- Work table in front of an upright sanding belt.
- Datum: the top edge facing the belt, at the belt's centreline; x right, y away from the belt.
- Belt: 152.4 mm wide, 1 mm from that edge. The table tilts about the edge, 45° down and 30° up.
- Bracket: underneath at the right, x 114 to 183, with its seat 25 mm below the top. M8 bolts rise 13.4 mm above the seat at (141, 58), (141, 146) and (171, 122).
- A miter bar of 19.05 x 6.35 mm slides parallel to the belt's face.
- Work: boards up to about 300 mm wide, resting on 170 mm or more of depth.
- Load: 150 N anywhere, including the unsupported left end.
- Must stay flat and smooth under rubbing wood.
- 1,000 a year.

The bracket holds only the right-hand end, so 150 N at the left end bends the table with 150 x 0.244 = 37 Nm. Grey iron gives stiffness and a hard-wearing top, and sand casting suits the ribs.

The table is 318 x 178 mm, from x −130 to 188. Its skin is 6 mm thick inside a 25 mm deep rim, with ribs between four pockets. The skin is thickened below the groove, so 6 mm remains there too.

At 45° the underside would swing into the belt. The edge therefore keeps only a 1 mm upright land, then falls back at 47°. At full tilt the land's lower corner is still 0.3 mm clear.

The groove is 19.2 mm wide and 6.35 mm deep, 88 mm from the edge. Bosses stand under the three M8 threads; the third runs through the top. The M5 thread in the right-hand end takes no part of this machine and can be left out. The underside is faced first, then top and groove are milled from it. Then the table is turned onto its top, and the land and the bevel are milled too: a sand-cast edge can't hold the 0.3 mm, as a land 1.4 mm high would touch the belt at 45°. The top is ground and left bare.

The model, in FreeCAD:

```python
"""Belt table. The top is at z = 0; x is 284 mm less than in the brief, and y runs towards the belt, so the table lies at negative y."""

from math import radians, tan

import FreeCAD as App
import Part
from FreeCAD import Vector

LEFT = Vector(-1, 0, 0)
UP = Vector(0, 0, 1)
PITCH = {5: 0.8, 8: 1.25}
WALL = 6
DRAFT = 1.5
TABLE_H, TABLE_T, GROOVE_W, GROOVE_H, BEVEL = 25, 6, 19.2, 6.35, 47  # groove for a 3/4 x 1/4 in miter bar
BELT_TABLE_X = (-414, -96)
BELT_TABLE_Y = -178
BELT_GROOVE_Y = -88
TABLE_BOLTS = [(-143, -58), (-143, -146), (-113, -122)]


def panels(places, z, width, height, radius):
    """Rectangles with rounded corners, centred on the places."""
    a, b = width / 2 - radius, height / 2 - radius
    wires = []
    for x, y in places:
        centres = [(x + a, y + b), (x - a, y + b), (x - a, y - b), (x + a, y - b)]
        arcs = [
            Part.makeCircle(radius, Vector(cx, cy, z), UP, 90 * k, 90 * (k + 1))
            for k, (cx, cy) in enumerate(centres)
        ]
        edges = []
        for k, arc in enumerate(arcs):
            following = arcs[(k + 1) % 4]
            edges += [arc, Part.makeLine(arc.Vertexes[-1].Point, following.Vertexes[0].Point)]
        wires.append(Part.Wire(edges))
    return wires


def blocks(places, z, width, height, radius, depth, taper):
    """Solids on the panels at z that narrow over the signed depth."""
    inset = abs(depth) * tan(radians(taper))
    starts = panels(places, z, width, height, radius)
    ends = panels(places, z + depth, width - 2 * inset, height - 2 * inset, radius - inset)
    return [Part.makeLoft([start, end], True, True) for start, end in zip(starts, ends)]


def drill(place, way, d, depth, through=False):
    """The tool for a tapped hole that starts at the place and goes the given way."""
    r, side = d / 2, [(-2, 0), (-2, d / 2), (depth, d / 2)]
    if not through:
        r, end = r - PITCH[d] / 2, depth + 2 * PITCH[d]
        side += [(depth, r), (end, r)]
        depth = end
    side += [(depth + 0.6 * r, 0), side[0]]
    profile = Part.makePolygon([place + way * s + Vector(0, t, 0) for s, t in side])
    return Part.Face(profile).revolve(place, way, 360)


BEVEL_W = (TABLE_H - 1) * tan(radians(BEVEL))

(left, right), bay = BELT_TABLE_X, (BELT_TABLE_X[1] - BELT_TABLE_X[0] - WALL - 2) / 4
middle, length = (left + right) / 2, right - left

table = blocks([(middle, BELT_TABLE_Y / 2)], 0, length, -BELT_TABLE_Y, 20, -TABLE_H, DRAFT)[0]

bevel = Part.Face(
    Part.makePolygon(
        [
            Vector(left, 0, -1),
            Vector(left, -BEVEL_W, -TABLE_H),
            Vector(left, 0, -TABLE_H),
            Vector(left, 0, -1),
        ]
    )
).extrude(Vector(length, 0, 0))
table = table.cut(bevel)

# pockets between the ribs
y0, y1 = BELT_TABLE_Y + 7, -BEVEL_W - 4
bays = [(left + 5 + (k + 0.5) * bay, (y0 + y1) / 2) for k in range(4)]
for pocket in blocks(bays, -TABLE_H, bay - 4, y1 - y0, 14, TABLE_H - TABLE_T, 3):
    rim = [e for e in pocket.Edges if e.CenterOfMass.z > -TABLE_T - 0.01]
    table = table.cut(pocket.makeFillet(3, rim))

# backing of the miter groove
inset = GROOVE_H * tan(radians(20))
backing = Part.makeLoft(
    [
        Part.makePlane(
            length - 4 - 2 * i,
            34 - 2 * i,
            Vector(left + 2 + i, BELT_GROOVE_Y - 17 + i, z),
        ).OuterWire
        for i, z in [(0, -TABLE_T), (inset, -TABLE_T - GROOVE_H)]
    ],
    True,
    True,
)
table = table.fuse(backing)

# bosses for the bolts
for boss in blocks(TABLE_BOLTS, -TABLE_T, 30, 20, 4, -(TABLE_H - TABLE_T), 3):
    table = table.fuse(boss)

groove = Part.makeBox(
    length, GROOVE_W, GROOVE_H, Vector(left, BELT_GROOVE_Y - GROOVE_W / 2, -GROOVE_H)
)
table = table.cut(groove)

for x, y in TABLE_BOLTS[:2]:
    table = table.cut(drill(Vector(x, y, -TABLE_H), UP, 8, 15.5))
table = table.cut(drill(Vector(*TABLE_BOLTS[2], -TABLE_H), UP, 8, TABLE_H + 1, through=True))
table = table.cut(drill(Vector(right - 0.3, TABLE_BOLTS[2][1], -TABLE_H / 2), LEFT, 5, 7))

result = table.removeSplitter()
Part.show(result)
```
